- Closes the top of a buoy's polyethylene float round its dry battery well, and carries the tower. Datum: centre of the upper face.
- Below: float neck, 624 mm outside, 9.5 mm wall; well drum, 526 mm outside, 8 mm wall. Both are polyethylene and must join watertight.
- Four hollow ribs of the float run into the neck at 45° to the x and y axes, two of them 80 mm wide and two about 130 mm. They are open at the top and reach up to 369 mm out under this part, which must close them watertight too.
- Four rails in the drum, on the x and y axes, need their heads located. The heads are up to 9.8 mm wide, rise 5.8 mm above the underside and end 250 mm out, or a little further.
- A rack 480 mm across passes through.
- Lid: 580 mm across, on a 505 × 5 mm O-ring, with twelve M8 bolts at radius 276 mm, every 30° from 15°. Their inserts are 20 mm long and need 12 mm holes.
- Tower flange: 750 mm across, on a gasket from radius 298 to 365 mm. Twelve M12 bolts in 18 mm sleeves at radius 345 mm, on each axis and 25° either side.
- Spray collects round the lid and must drain.
- 25 a year.

Polyethylene welds only to its own kind, so this is an HDPE ring, routed from plate on both sides. It matches the tower flange at 750 mm, and so covers the float's ribs with 375 - 369 = 6 mm to spare. That is narrow for a weld, so at the tips of the ribs the bead laps up the lower part of the rim. The 490 mm bore passes the rack with 5 mm to spare all round.

The lid's inserts set the thickness: their holes are 22 mm deep, and 30 mm leaves 8 mm of solid plastic under them. The O-ring lies inside the bolts, so a leaking bolt hole cannot wet the well. Its groove is 4 mm deep, which squeezes the 5 mm cord by a fifth.

Outside the bolts runs a gutter 10 mm wide and 5 mm deep, just under the lid's edge. Four channels lead from it to the rim, beneath the gasket, so spray drains away before it stands against the seal.

Underneath, four slots, 10 mm wide and 6 mm deep, space the rail heads. They run out to 258 mm, so each rail can slide out to meet the moulded wall. The tower's bolt holes are 18.5 mm, for the sleeves.

The model, in CadQuery:

```python
"""Neck flange. The origin is the centre of the underside, so the datum, on the upper face, lies at z = 30."""

import cadquery as cq

DIAGONAL = 45
FLANGE_R = 375
BOLT_R = 345
BOLT_SPREAD = 25  # three bolts stand between each two ribs of the float; their 37 mm washers clear the neck by 14 mm, and its weld must lie within that
NECK_FLANGE_T, NECK_BORE, NECK_LEAD = 30, 490, 2
GUTTER_R, GUTTER_WIDTH, GUTTER_DEPTH = 293, 10, 5  # spray runs off the lid into this gutter, and out under the gasket by four scuppers
SLEEVE_HOLE = 18.5
GUIDE_SLOT_WIDTH, GUIDE_SLOT_DEPTH, GUIDE_SLOT_R = 10, 6, 253
LID_BOLT_R = 276
LID_BOLTS = 12
LID_INSERT_D = 12
LID_INSERT_HOLE = 22
LID_SEAL, LID_GROOVE = (505, 5), (6.6, 4)  # bore and cord; width and depth. Each ring lies on its groove's inner wall.

underside = cq.Workplane("XY")
top = cq.Workplane("XY", origin=(0, 0, NECK_FLANGE_T))

flange = (
    cq.Workplane("XY")
    .circle(FLANGE_R)
    .circle(NECK_BORE / 2)
    .extrude(NECK_FLANGE_T)
    .faces(">Z")
    .edges(cq.selectors.RadiusNthSelector(0))
    .chamfer(NECK_LEAD)
    .copyWorkplane(top)
    .circle(LID_SEAL[0] / 2 + LID_GROOVE[0])
    .circle(LID_SEAL[0] / 2)
    .cutBlind(-LID_GROOVE[1])
    .copyWorkplane(top)
    .circle(GUTTER_R + GUTTER_WIDTH / 2)
    .circle(GUTTER_R - GUTTER_WIDTH / 2)
    .cutBlind(-GUTTER_DEPTH)
    .copyWorkplane(top)
    .polarArray(GUTTER_R + FLANGE_R / 2, DIAGONAL, 360, 4)
    .rect(FLANGE_R, GUTTER_WIDTH)
    .cutBlind(-GUTTER_DEPTH)
)

for angle in (0, 90):
    flange = (
        flange.copyWorkplane(underside)
        .slot2D(2 * GUIDE_SLOT_R + GUIDE_SLOT_WIDTH, GUIDE_SLOT_WIDTH, angle)
        .cutBlind(GUIDE_SLOT_DEPTH)
    )

for angle in (-BOLT_SPREAD, 0, BOLT_SPREAD):
    flange = flange.copyWorkplane(top).polarArray(BOLT_R, angle, 360, 4).hole(SLEEVE_HOLE)

result = (
    flange.copyWorkplane(top)
    .polarArray(LID_BOLT_R, 180 / LID_BOLTS, 360, LID_BOLTS)
    .hole(LID_INSERT_D, LID_INSERT_HOLE)
)
```
